Background: a harvesting arm is lowered on a rope and stands on the seabed. This part is the rim of its foot.

- Four spokes of 25 mm square tube, at right angles, meet its inner side. They are cut to suit it, and their undersides lie at ground level.
- Two Ø25 braces also meet the inner side, parallel to one pair of spokes and 50 mm off centre.
- The launch cradle takes up to 480 mm across, and the machine lands in it on a swinging rope.
- The part should bring at least 5 kg of ballast as low as possible.
- Machine and catch weigh 350 N, which may all rest on one edge.
- On a hard deck the fitter must be able to take out rocking from above; on the seabed nothing may stick out below.
- Sea water, silt and knocks. 30 a year.

The foot needs width and low weight, so the rim is solid 25 mm square bar in stainless 316. At 425 mm outside it leaves 27 mm all round in the cradle and weighs about 6.1 kg. Tube of the same outline would lose most of that ballast.

The bar is rolled to a hoop and butt welded, which needs no tooling of its own at 30 a year. Its height matches the spokes, so they meet it flush. The 4 mm corner radii leave no sharp edge for rope or hands, and put the standing edge 208 mm from the centre.

Four M6 levelling screws sit on a 400 mm circle in line with the spokes, so their load passes straight inward. Only the upper 12 mm of each hole is threaded, two screw diameters. The lower 13 mm is Ø6.6 clearance, into which the screw draws back on the seabed.

The part in build123d (millimetres):

```python
"""Foot ring."""

from types import SimpleNamespace as Sizes
from build123d import *

CLEAR = {2: 2.4, 2.5: 2.9, 3: 3.4, 4: 4.5, 5: 5.3, 6: 6.6, 8: 9}
FOOT = Sizes(d=425, bar=25, corner=4, turn=-113, screw=6, screw_length=30, tapped=12)  # the ring is solid bar


def under(z):
    return Plane((0, 0, z), x_dir=(1, 0, 0), z_dir=(0, 0, -1))


with BuildPart() as ring:
    with BuildSketch(Plane.XZ):
        with Locations(((FOOT.d - FOOT.bar) / 2, FOOT.bar / 2)):
            RectangleRounded(FOOT.bar, FOOT.bar, FOOT.corner)
    revolve(axis=Axis.Z)
    with Locations(under(0)), PolarLocations((FOOT.d - FOOT.bar) / 2, 4):
        CounterBoreHole(FOOT.screw / 2, CLEAR[FOOT.screw] / 2, FOOT.bar - FOOT.tapped)

result = ring.part
```
